- Job: a ram that slides in the top slot of a catapult rail. The empty carriage strikes its rear end and drives it out of the rail's head against a rope.
- Datum: the rail's top face and its head end.
- Slot: mouth 10.2 mm wide through a 6 mm lip; below that 20 mm wide, at full width down to 11 mm.
- The carriage's shoe meets the ram 405 mm inside the head. At rest the ram's front is flush with the head.
- A grooved rope block is held on the front by one M4 screw, 6.25 mm below the top face, which reaches 10 mm into the ram. The rope pushes back along this line.
- Load: 350 J a shot, up to 3 kN, over 240 mm of travel.
- Outdoors, with dust; 100 a year.

The slot has to guide the ram and keep it from lifting, so the section is a T: a 9.6 mm neck in the 10.2 mm mouth, and a 19 mm foot under the lips. That is the shape of slot-nut profile, sold by the metre in aluminium. Sawing it to 405 mm and tapping one end is all the forming it needs. Hard anodising gives it a sliding surface that dust doesn't score quickly.

The section has 140 mm², and 128 mm² at the thread, so 3 kN gives at most 24 MPa. Its centre lies 6.5 mm below the rail's top, almost on the rope's line, so the push hardly bends it. With 240 mm driven out, 165 mm still guides it in the slot.

The M4 thread is 12 mm deep for the screw's 10 mm. The foot stops 0.2 mm above the depth where the slot narrows, and the neck stays 0.5 mm below the rail's top face.

The model, in FreeCAD:

```python
"""Buffer."""

import FreeCAD as App
import Part
from FreeCAD import Vector

PLAY = 0.2
LEAD_IN = 0.5
PITCHES = {2: 0.4, 2.5: 0.45, 3: 0.5, 4: 0.7, 6: 1, 8: 1.25, 10: 1.5, 12: 1.75}
CELL = 45
SLOT_WIDE = 20
SLOT_LIP = 6
SLOT_SQUARE = 11  # the depth to which a slot has its full width
HALF = CELL / 2
CHANNEL_Y = (SLOT_WIDE / 2 + HALF) / 2  # from the rail's middle to the rope, which runs in a hollow corner of the rail's profile
CHANNEL_Z = CHANNEL_Y - HALF
RAIL_HEAD = -4005
BUFFER_THREAD = (4, 12, 15)
SHOE_LONG = 80
SHOE_NECK = 9.6
SHOE_FOOT = 19
SHOE_NECK_LOW = -SLOT_LIP - 0.4
SHOE_LOW = PLAY - SLOT_SQUARE
CARRIAGE_SHOES = (-3560, -3285)


def tap_drill(d):
    return round(d - PITCHES[d] + 0.01, 1)


def axial_disc(d, x0, x1, z):
    """A round boss or bore along x, at a height."""
    return Part.makeCylinder(d / 2, abs(x1 - x0), Vector(min(x0, x1), 0, z), Vector(1, 0, 0))


def make_buffer():
    """A T-section ram in the top slot: the front shoe drives it out of the rail's head, against the buffer rope. x runs aft, with the rail's head at -4005; z = 0 is the rail's top face."""
    d, threaded, drilled = BUFFER_THREAD
    length = CARRIAGE_SHOES[0] - SHOE_LONG / 2 - RAIL_HEAD
    neck = Part.makeBox(length, SHOE_NECK, -LEAD_IN - SHOE_NECK_LOW, Vector(RAIL_HEAD, -SHOE_NECK / 2, SHOE_NECK_LOW))
    foot = Part.makeBox(length, SHOE_FOOT, SHOE_NECK_LOW - SHOE_LOW, Vector(RAIL_HEAD, -SHOE_FOOT / 2, SHOE_LOW))
    part = neck.fuse(foot).removeSplitter()
    part = part.cut(axial_disc(d, RAIL_HEAD, RAIL_HEAD + threaded, CHANNEL_Z))
    part = part.cut(axial_disc(tap_drill(d), RAIL_HEAD, RAIL_HEAD + drilled, CHANNEL_Z))
    return part


result = make_buffer()
Part.show(result)
```
